- Joins a robot arm's vertical base joint to its horizontal shoulder joint; 200 a year.
- Datum: where the axes cross. Z points down, Y along the shoulder axis.
- Below: a 100 mm torque disc seats at Z 127.5, with sixteen M3 screws on a 94 mm circle and a 3 mm dowel at X 47. The 106 mm outside ends at Z 143.
- Side: a drive module with an 88 h6 waist enters from -Y. Fifteen radial M4 screws lie at Y -19.25, 22.5° apart, with none towards +Z. Three 5 mm pins, centred at Y -21.5, stand out 3.5 mm; the one towards +Z clocks it, and the others lie 123.75° to each side of it. An 11 mm wide rubber ring, 103 mm inside, covers the screws from Y -14.
- The module's 64 mm circuit board, at Y 87, needs hand access through a snap-in cover with an 82.6 mm rim and 73.6 mm spigot.
- Three 2 mm cables run from the torque disc's centre up through the link to that board.
- Peak torque 110 N m about either axis; -20 to 45 °C, splashes.

Two large bores at right angles must be joined by a stiff, hollow body. Milling can't reach its curved inside, and 200 a year don't repay a die, so it is an A356 sand casting on one core.

A domed barrel surrounds the drive, and an oval neck runs down into a round sleeve. Walls are 4 mm, but 3 mm in the skirt round the torque disc. At its narrowest, near Z 70, the neck measures 78 x 66 mm; 110 N m bends it with about 110,000 x 33 / 430,000 = 8.4 MPa, which is little for this alloy.

The module bore is cored 2 mm small on the radius and machined to 88 H7, so that the radial screws can clamp it. Their holes are countersunk below the rubber ring. One pin slot is 5.04 mm wide and clocks the module; the other two are 6 mm and only stop it.

The dome is cut off at Y 92.4, with a 74 mm opening that passes the board. A recess 1.4 mm deep takes the cover's rim, and a bevel behind it takes the catches.

The model, in CadQuery:

```python
"""Shoulder link. A cored casting: a domed barrel on the pitch axis, a waisted neck and a sleeve on the roll axis."""

import math
import cadquery as cq

NECK_ANGLE = 90
RADIAL_COUNT, RADIAL_PITCH = 15, 22.5  # the screws through a link's lip; none lies under a pitch link's neck, where no drill or key reaches
STOP_PIN, STOP_PIN_OUT, STOP_PIN_SUNK, STOP_SLOT_ROUND = 5, 3.5, 3, 2.1  # three pins stop a module in its link
STOP_SLOTS = {NECK_ANGLE + steps * RADIAL_PITCH: STOP_PIN + play for steps, play in ((0, 0.04), (5.5, 1), (10.5, 1))}  # angle and width, between the screws: the close slot clocks the module
CONE = 2.24  # a countersunk head, in diameters
SCREW, SCREW_CLEAR = 4, 4.5
RIM_SCREW, RIM_PITCH, RIM_COUNT = 3, 0.5, 16
DOWEL = 3
DOWEL_DEPTH = 5

# the large module, at both ends of the link
SKIN, RING = 53, 11
SKIRT, RIM_SCREWS, BODY, GROOVE = SKIN - 3, SKIN - 6, SKIN - 9, SKIN - 1.5
RADIAL_Z = RING / 2 - 0.25
SENSOR_FRONT = 39.5

# the link
RADIUS, WALL, SEAT, RIM, FACE, DOME, CROWN = 53, 4, 8, 10, -14, 77, 25
BLEND = (-12, 89, 55)
ROWS = [(143, -53, 53, 53), (128, -53, 53, 53), (113, -49, 54, 49), (98, -38, 56, 42), (84, -20, 61, 35), (70, -9, 69, 33)]
AROUND, ALONG, SUNK = 32, 22, 0.25  # a neck's stations; how far its blend ends under the barrel's skin
STOCK, RIM_THREAD, TAPER = 2, 7, 10  # cast stock, and the thick rings at a link's ends
SEAM_ANGLE = 38
COVER_LAND = 4.5
COVER_LEDGE = 9
CATCH_DEPTH = 8
FOAM_ROOM = 1.4
SEAM_LAND = 0.3
DOT, DOT_DEPTH, DOT_FROM_RING = 2, 0.6, 4  # zeroing dots: a pair across each ring, in line when the arm stands upright
BASE_RING = 25
BASE_TRIM = 6
BASE_SHIFT = 7
LIP_RELIEF = 1.5  # a chamfer on the fixed link gives the ring's sealing lip room

SKIRT_MOUTH = BASE_RING + BASE_TRIM - BASE_SHIFT
SEAM_RADIUS = RADIUS * math.cos(math.radians(SEAM_ANGLE))
SEAM_Y = DOME + CROWN * math.sin(math.radians(SEAM_ANGLE))
COVER_HOLE = round(SEAM_RADIUS - COVER_LAND)
COVER_SEAT = round(SEAM_RADIUS - SEAM_LAND, 1)  # the radius of the recess in which a cover's rim and gasket lie

MOTOR_END = cq.Location((0, FACE, 0), (1, 0, 0), 90)  # the frame of the module that the link holds
SENSOR_END = cq.Location((0, 0, ROWS[0][0] + SKIRT_MOUTH), (1, 0, 0), 180)  # the frame of the module that drives the link
COVER_END = cq.Location((0, SEAM_Y, 0), (1, 0, 0), -90)


def section(points):
    """A half section (radius, z), revolved about z."""
    return cq.Workplane("XZ").polyline(points).close().revolve(360, (0, 0, 0), (0, 1, 0)).val()


def stepped(*points):
    """A cutter about z, from its outline."""
    return section([(0, points[0][1]), *points, (0, points[-1][1])])


def rod(diameter, top, bottom):
    return stepped((diameter / 2, top), (diameter / 2, bottom))


def turned(angle):
    return cq.Location((0, 0, 0), (0, 0, 1), angle)


def inward(radius, angle, z):
    """A place whose screw points at the axis."""
    return turned(angle) * cq.Location((radius, 0, z), (0, 1, 0), 90)


def at(places, cutter):
    return cq.Compound.makeCompound([cutter.moved(place) for place in places])


def on_barrel(turn, y):
    """A point just under a barrel's skin; past the dome's edge, y runs on over the dome."""
    lean, radius = max(y - DOME, 0) / CROWN, RADIUS - SUNK
    return cq.Vector(
        radius * math.cos(lean) * math.sin(turn),
        min(y, DOME) + (CROWN - SUNK) * math.sin(lean),
        radius * math.cos(lean) * math.cos(turn),
    )


def neck_line(angle):
    """Even stations along one line of a neck: square off the roll joint, through the rows, and tangent onto the barrel."""
    across, along = math.cos(angle), math.sin(angle)
    y0, y1, turn = BLEND
    landing, near = [
        on_barrel(math.radians(turn) * across * f, (y0 + y1) / 2 + (y1 - y0) / 2 * along * f) for f in (1, 0.98)
    ]
    points = [cq.Vector(half * across, (a + b) / 2 + (b - a) / 2 * along, z) for z, a, b, half in ROWS] + [landing]
    chords = [b - a for a, b in zip(points, points[1:])]
    ways = [cq.Vector(0, 0, -1)]
    ways += [(a.normalized() * b.Length + b.normalized() * a.Length).normalized() for a, b in zip(chords, chords[1:])]
    ways.append((landing - near).normalized())
    run = [0]
    for chord in chords:
        run.append(run[-1] + chord.Length)
    line = []
    for station in range(ALONG + 1):
        s = run[-1] * station / ALONG
        i = min(sum(r <= s for r in run), len(chords)) - 1
        h = chords[i].Length
        t = (s - run[i]) / h
        line.append(
            points[i]
            + chords[i] * (t * t * (3 - 2 * t))
            + ways[i] * (h * t * (1 - t) ** 2)
            + ways[i + 1] * (h * t * t * (t - 1))
        )
    return line


def loft_sides(wires, ruled=False):
    """A loft's faces without its flat ends."""
    return [face for face in cq.Solid.makeLoft(wires, ruled).Faces() if face.geomType() != "PLANE"]


def neck(wall=0):
    """The loft from a link's roll joint to its barrel; with a wall, the room inside it."""
    angles = [2 * math.pi * i / AROUND for i in range(AROUND)]
    lines = [neck_line(angle) for angle in angles]
    rows = []
    for j in range(ALONG + 1):
        row = []
        for i, line in enumerate(lines):
            lengthwise = line[min(j + 1, ALONG)] - line[j - 1] if j else cq.Vector(0, 0, -1)
            crosswise = lines[(i + 1) % AROUND][j] - lines[i - 1][j]
            row.append(line[j] - lengthwise.cross(crosswise).normalized() * wall)
        rows.append(row)
    rows.append([cq.Vector(10 * math.cos(a), sum(BLEND[:2]) / 2 + 10 * math.sin(a), 0) for a in angles])
    *loops, root = [
        cq.Wire.assembleEdges([cq.Edge.makeSpline(row, periodic=True, parameters=list(range(AROUND + 1)))])
        for row in rows
    ]
    faces = [
        cq.Face.makeFromWires(loops[0]),
        *loft_sides(loops),
        *loft_sides([loops[-1], root], True),
        cq.Face.makeFromWires(root),
    ]
    return cq.Solid.makeSolid(cq.Shell.makeShell(faces)).fix()


def barrel(wall=0):
    """The domed barrel on a link's pitch axis; with a wall, the room inside it."""
    return (
        cq.Workplane(cq.Plane((0, 0, 0), (0, 0, -1), (1, 0, 0)))
        .moveTo(RADIUS - wall, DOME)
        .ellipseArc(RADIUS - wall, CROWN - wall, 0, 90)
        .lineTo(0, FACE)
        .lineTo(RADIUS - wall, FACE)
        .close()
        .revolve(360, (0, 0, 0), (0, 1, 0))
    )


# The cored room, with the thick rings at both ends and under the cover left standing.
rim = SENSOR_FRONT + RIM
motor_ring = section([(BODY - STOCK, 1), (SKIN, 1), (SKIN, -SEAT - TAPER), (BODY - STOCK, -SEAT)])
sensor_ring = section([(RIM_SCREWS - 4.5, 0), (SKIN, 0), (SKIN, rim + TAPER / 2), (RIM_SCREWS - 4.5, rim)])
room = (
    barrel(WALL)
    .union(neck(WALL))
    .cut(rod(2 * RADIUS, CROWN, -COVER_LEDGE).moved(COVER_END))
    .cut(motor_ring.moved(MOTOR_END))
    .cut(sensor_ring.moved(SENSOR_END))
)

# the lip under the dark ring
lip_end = RING - 0.5
lip = stepped((GROOVE - LIP_RELIEF, lip_end), (GROOVE, lip_end - LIP_RELIEF), (GROOVE, -1))

# The hole under a cover, with the seat for its rim and gasket before it and the catches' bevel behind it.
bevel = COVER_LEDGE - CATCH_DEPTH + 1
cover_bore = stepped(
    (COVER_SEAT, 1),
    (COVER_SEAT, -FOAM_ROOM),
    (COVER_HOLE, -FOAM_ROOM),
    (COVER_HOLE, -CATCH_DEPTH),
    (COVER_HOLE + bevel, -CATCH_DEPTH - bevel),
)

# The bore that takes a module's gear housing.
motor_bore = stepped((BODY + 1.5, lip_end + 1), (BODY, lip_end - 0.5), (BODY, -SEAT - TAPER / 2))

# The skirt that takes a torque sensor.
sensor_bore = stepped((SKIRT + 1.5, SKIRT_MOUTH - 1), (SKIRT, SKIRT_MOUTH + 0.5), (SKIRT, SENSOR_FRONT))

link = (
    barrel()
    .union(neck())
    .union(cq.Workplane(obj=lip.moved(MOTOR_END)))
    .cut(rod(2 * RADIUS, CROWN, 0).moved(COVER_END))
    .cut(room)
    .cut(cover_bore.moved(COVER_END))
    .cut(motor_bore.moved(MOTOR_END))
    .cut(sensor_bore.moved(SENSOR_END))
)

# The countersunk screws under a dark ring; their heads lie just under the groove's floor.
head, hole = CONE * SCREW / 2, SCREW_CLEAR / 2
countersunk = stepped((head + 1, 1), (hole, hole - head), (hole, -9))
radial_places = [
    MOTOR_END * inward(GROOVE - 0.3, NECK_ANGLE + (i + 1) * RADIAL_PITCH, RADIAL_Z) for i in range(RADIAL_COUNT)
]
link = link.cut(at(radial_places, countersunk))

# The slots in a link's lip, on whose floors a module's pins stop.
slot_floor = RING - 0.5 - STOP_PIN_SUNK - STOP_PIN / 2
for angle, width in STOP_SLOTS.items():
    slot = (
        cq.Workplane("XY")
        .box(2 * (STOP_PIN_OUT + STOP_SLOT_ROUND), width, RING, centered=(True, True, False))
        .edges("|Z")
        .fillet(STOP_SLOT_ROUND)
    )
    link = link.cut(at([MOTOR_END * turned(angle) * cq.Location((BODY, 0, slot_floor))], slot.val()))

# The blind threads for the torque sensor, with their tap drill, and its dowel.
core = (RIM_SCREW - RIM_PITCH) / 2
tapped = stepped(
    (RIM_SCREW / 2, 0.3),
    (RIM_SCREW / 2, -RIM_THREAD),
    (core, -RIM_THREAD),
    (core, -RIM_THREAD - 1.6 * RIM_PITCH),
)
rim_place = cq.Location((RIM_SCREWS, 0, SENSOR_FRONT), (1, 0, 0), 180)
rim_places = [SENSOR_END * turned((i + 0.5) * 360 / RIM_COUNT) * rim_place for i in range(RIM_COUNT)]
link = link.cut(at(rim_places, tapped)).cut(at([SENSOR_END * rim_place], rod(DOWEL, 0, -DOWEL_DEPTH)))

# The zeroing dots beside the ring of the joint that drives the link, and of the one that it holds.
link_dots = [
    SENSOR_END * inward(SKIN, 180, SKIRT_MOUTH + DOT_FROM_RING),
    MOTOR_END * inward(SKIN, 180, -DOT_FROM_RING),
]
link = link.cut(at(link_dots, rod(DOT, 1, -DOT_DEPTH)))

result = link
```
